A wafer robot's lift carriage has a deck between two side cheeks. This cross member ties all three together, close to where the ball screw pushes on the deck. Sizes are in mm: x and y from the turning axis, heights from the deck's underside.
- Deck: screws M5 come down at (±40, 52).
- Cheeks: inner faces at x ±78.5; screws M5 at y 52, heights −15 and −80.
- A cable holder is screwed up against the underside at height −95, with M3 at x ±7, y 52.
- The screw's peak thrust, 2,100 N up or down, acts at y 98; with the deck pivoting at y 0, that is 2,100 × 98 / 52 = 4,000 N here.
- A reducer's body reaches y 45 in front, and a fixed motor that the carriage passes begins at y 68 behind.
- It travels with the lift, so spare weight costs thrust.
- 300 a year.

Between the reducer at y = 45 and the motor at y = 68 there is room for an upright plate. I make it 10 mm thick, which clears the reducer by 2 mm and the motor by 11 mm, and leaves 2.5 mm beside each M5 thread in its edges. It is 157 mm wide to meet both cheeks, and 95 mm high to reach the cable holder.

A window of 110 × 55 mm with 15 mm corners saves about 0.16 kg of moving weight. The frame left round it is 23.5 mm wide at the sides and 20 mm high above and below.

The upper strip works hardest. Each deck screw may pull it with 2,000 N, 15 mm from the window's end: 2,000 × 15 / (10 × 20² / 6) = 45 MPa. That strip also holds the deck's threads, 14 mm deep, with 6 mm left below them.

It is milled from 6061-T6 plate, and its edges are drilled in a jig.

The part in CadQuery (millimetres):

```python
"""Carriage web. The origin is the middle of its underside, at y 52 and height -95 in the brief; DECK_Z, WEB_Z and WEB_SCREW_Z count from the robot's underside."""

import cadquery as cq

LIFT_STROKE, LIFT_RAISED = 340, 40  # the column stands 40 above its lowest working place
OVERTRAVEL = 5  # from each end of that stroke to the buffers, with the limit sensors half way
BODY_H = 605
BODY_W = 262
SKIN = 1.5
INSIDE = BODY_W / 2 - SKIN
TOP_T = 20
TOP_Z = BODY_H - TOP_T
UPRIGHT_T = 16
RAIL_SEAT = 1
BLOCK_H = 24
RAIL_X = INSIDE - UPRIGHT_T + RAIL_SEAT
BUFFER_H = 10
CHEEK_T = 11.5
BLOCK_SHIM_T = 0.5
CHEEK_X = RAIL_X - BLOCK_H - BLOCK_SHIM_T - CHEEK_T
LIFT_RANGE = (-LIFT_RAISED - OVERTRAVEL, LIFT_STROKE - LIFT_RAISED + OVERTRAVEL)
DECK_T = 15
DECK_TOP = TOP_Z - BUFFER_H - LIFT_RANGE[1]
DECK_Z = DECK_TOP - DECK_T
WEB_T, WEB_Z, WEB_SCREW_Z, WEB_SCREW_X = 10, 160, (175, 240), 40
HOLDER_SCREWS = 14

SIDES = (-1, 1)


def make_carriage_web():
    h = DECK_Z - WEB_Z
    window = (
        cq.Workplane("XZ", origin=(0, 0, h / 2))
        .rect(110, 55)
        .extrude(WEB_T, both=True)
        .edges("|Y")
        .fillet(15)
    )
    cheek_screws = [(0, z - WEB_Z) for z in WEB_SCREW_Z]
    return (
        cq.Workplane("XY")
        .box(2 * CHEEK_X, WEB_T, h, centered=(True, True, False))
        .cut(window)
        .faces(">X")
        .workplane(origin=(0, 0, 0))
        .pushPoints(cheek_screws)
        .hole(5, 13)
        .faces("<X")
        .workplane(origin=(0, 0, 0))
        .pushPoints(cheek_screws)
        .hole(5, 13)
        .faces(">Z")
        .workplane(origin=(0, 0, 0))
        .pushPoints([(s * WEB_SCREW_X, 0) for s in SIDES])
        .hole(5, 14)
        .faces("<Z")
        .workplane(origin=(0, 0, 0))
        .pushPoints([(s * HOLDER_SCREWS / 2, 0) for s in SIDES])
        .hole(3, 8)
    )


result = make_carriage_web()
```
